- Finishes the open end of a floor beam on a clinic machine. Feet and trolley wheels run into it, so it may have no sharp edge and no deep ledge on top.
- The beam's end, with the cover on it, is 305 mm wide and 139 mm high; the part must hide all of it.
- Two M10 threads, 20 mm deep, lie 104 mm either side of the middle and 32 mm above the beam's lower edge. The screws are M10x40 socket heads.
- It may stand out by 45 mm at most.
- It carries knocks, but no load of the machine.
- Wiped and mopped daily.
- 900 are needed a year.

A closed, rounded cap of this size suits a sand casting in A356: 900 a year pay for a pattern, but hardly for a die.

It stands out 36 mm at the bottom. From 48 mm up, the face slopes back until only 10 mm is left at the top, so there is no deep ledge to catch a foot. The outer edges have a 3 mm radius, and the sides 1.5° of draft. The plate's four corners are rounded to 4 mm. The beam's two lower ones are square: left so, they would stick out past the plate by 1.7 mm and be sharp, and square corners on the plate would only carry the sharp edge further out. So the beam's designer is asked to have these two filed to the same 4 mm radius at the beam's end, running out over 20 mm along it, before the beam is painted. Its wall is 6 mm thick, so there is metal enough.

A core leaves walls of about 5 mm, open toward the beam. Two bosses run from the front wall to the mating face, so the screws clamp solid metal and don't bend the front. Each has an 11 mm hole with an 18 mm counterbore, 12 deep, which sinks the 10 mm head. The remaining 24 mm under the head leave 16 mm of the screw in the thread. Only these holes are machined.

The part in FreeCAD (millimetres):

```python
"""End plate."""

import math

import FreeCAD as App
import Part
from FreeCAD import Vector

BEAM_W = 305
END_SCREW_Y, END_SCREW_Z = 104, 32
END_T, END_H, END_KNEE, END_TOP, END_WALL = 36, 139, 48, 10, 5
UP = Vector(0, 0, 1)
BOTH = (-1, 1)


def holes(shape, points, out, d, depth):
    """Holes that start at the points, on a face that looks toward out."""
    return shape.cut([Part.makeCylinder(d / 2, depth, p, -out) for p in points])


def counterbored(shape, points, out, d, depth, head, sunk):
    shape = holes(shape, points, out, d, depth)
    return holes(shape, points, out, head, sunk)


def rounded_rectangle(width, height, radius, z):
    x, y = width / 2 - radius, height / 2 - radius
    corners = [(x, y), (-x, y), (-x, -y), (x, -y)]
    arcs = [
        Part.makeCircle(radius, Vector(cx, END_H / 2 + cy, z), UP, 90 * i, 90 * (i + 1))
        for i, (cx, cy) in enumerate(corners)
    ]
    edges = []
    for arc, following in zip(arcs, arcs[1:] + arcs[:1]):
        edges += [arc, Part.makeLine(arc.Vertexes[-1].Point, following.Vertexes[0].Point)]
    return Part.Wire(edges)


def end_wedge(inset):
    """The end plate's outside, or the room in it; x runs across the beam, y up, z outward."""
    width, height, depth = BEAM_W - 2 * inset, END_H - 2 * inset, END_T - inset
    draft = depth * math.tan(math.radians(1.5))
    wedge = Part.makeLoft([
        rounded_rectangle(width, height, 4, 0),
        rounded_rectangle(width - 2 * draft, height - 2 * draft, 4 - draft, depth),
    ], True, True)

    # cut away everything above the slope
    slope = Vector(0, END_T - END_TOP, END_H - END_KNEE).normalize()
    run = Vector(0, END_H - END_KNEE, END_TOP - END_T)
    knee = Vector(-BEAM_W, END_KNEE, END_T) - slope * inset
    low, high = knee + run * 2, knee - run
    above = Part.Face(Part.makePolygon([high, low, low + slope * 100, high + slope * 100, high]))
    wedge = wedge.cut(above.extrude(Vector(2 * BEAM_W, 0, 0)))

    # round the rim of the top, but not the knee between its two faces
    top = [f for f in wedge.Faces if f.normalAt(0, 0).z > 0.9]
    edges = [e for f in top for e in f.Edges]
    return wedge.makeFillet(3, [e for e in edges if sum(e.isSame(o) for o in edges) == 1])


def end_casting():
    casting = end_wedge(0).cut(end_wedge(END_WALL))
    bosses = [
        Part.makeCone(12, 14, END_T - END_WALL + 1, Vector(s * END_SCREW_Y, END_SCREW_Z, 0))
        for s in BOTH
    ]
    casting = casting.fuse(bosses).removeSplitter()
    roots = [
        e for e in casting.Edges
        if isinstance(e.Curve, Part.Circle)
        and e.Curve.Radius > 13
        and abs(e.CenterOfMass.z - END_T + END_WALL) < 0.1
    ]
    return casting.makeFillet(2, roots)


result = counterbored(
    end_casting(),
    [Vector(s * END_SCREW_Y, END_SCREW_Z, END_T) for s in BOTH],
    UP, 11, END_T, 18, 12,
)
Part.show(result)
```
